This piece joins the two side arms of a motorcycle paddock stand at the rear, and its rear lower edge is what rests on the floor when the bike is parked.

The arms are aluminium box, 40 x 40 x 2 mm with 3 mm outside corners, level with this piece. They come in at 30° to the stand's length. Each is trimmed in a plane parallel to the stand's middle plane and 79.4 mm from it. A plate will close each mouth of this piece from inside, save for 6 mm half-round notches in its top and bottom edges, 20 mm either side of the centre line, which let water through from the arms.

The worst load is a bending moment of 130 N m, overload included, in any direction across the piece. Parked, the stand slopes 2.5° down to the rear. It stands outdoors, and water will get in. We build 2,000 stands a year, with one of these in each.

The arms' trimmed ends set the section. A 40 mm box cut at 30° leaves a face 40 / sin 30° = 80 mm long and 40 mm high. An 80 x 40 mm box with the same 2 mm wall and 3 mm corners therefore meets them edge to edge.

All the angle is in the arms, so this piece is sawn square at both ends, 158.9 mm long. That keeps the weld gap small without a second angled cut.

I choose 6061-T6, which welds to the aluminium arms. The section moduli are about 6,430 and 9,480 mm³, so 130 N m gives some 25 MPa in the worst direction. That is low even for metal softened beside a weld.

One 6 mm drain hole goes through the underside at mid-length. It is 20 mm behind the centre line, towards the edge that lies lower when parked.

The part in CadQuery (millimetres):

```python
"""Cross member."""

from math import radians, sin, tan
import cadquery as cq

TRACK = 436
TUBE, TUBE_R = 40, 3
TUBE_WALL = 2
KNEE_Y = 290
KNEE_ANGLE = 30
CROSS_Y, CROSS_W = 490, TUBE / sin(radians(KNEE_ANGLE))  # as wide as the arm's mitre is long
MITRE_X = TRACK / 2 - (CROSS_Y + CROSS_W / 2 - KNEE_Y) * tan(radians(KNEE_ANGLE))
DRAIN_D, DRAIN_Y = 6, 20  # under the cross member, in line with the notches in the plates


def rounded_bar(width, height, radius):
    return cq.Workplane("XY").box(2 * MITRE_X, width, height).edges("|X").fillet(radius)


member = rounded_bar(CROSS_W, TUBE, TUBE_R).cut(
    rounded_bar(CROSS_W - 2 * TUBE_WALL, TUBE - 2 * TUBE_WALL, TUBE_R - TUBE_WALL)
)
drain = (
    cq.Workplane("XY", origin=(0, DRAIN_Y, -TUBE / 2))
    .circle(DRAIN_D / 2)
    .extrude(2 * TUBE_WALL)
)

result = member.cut(drain)
```
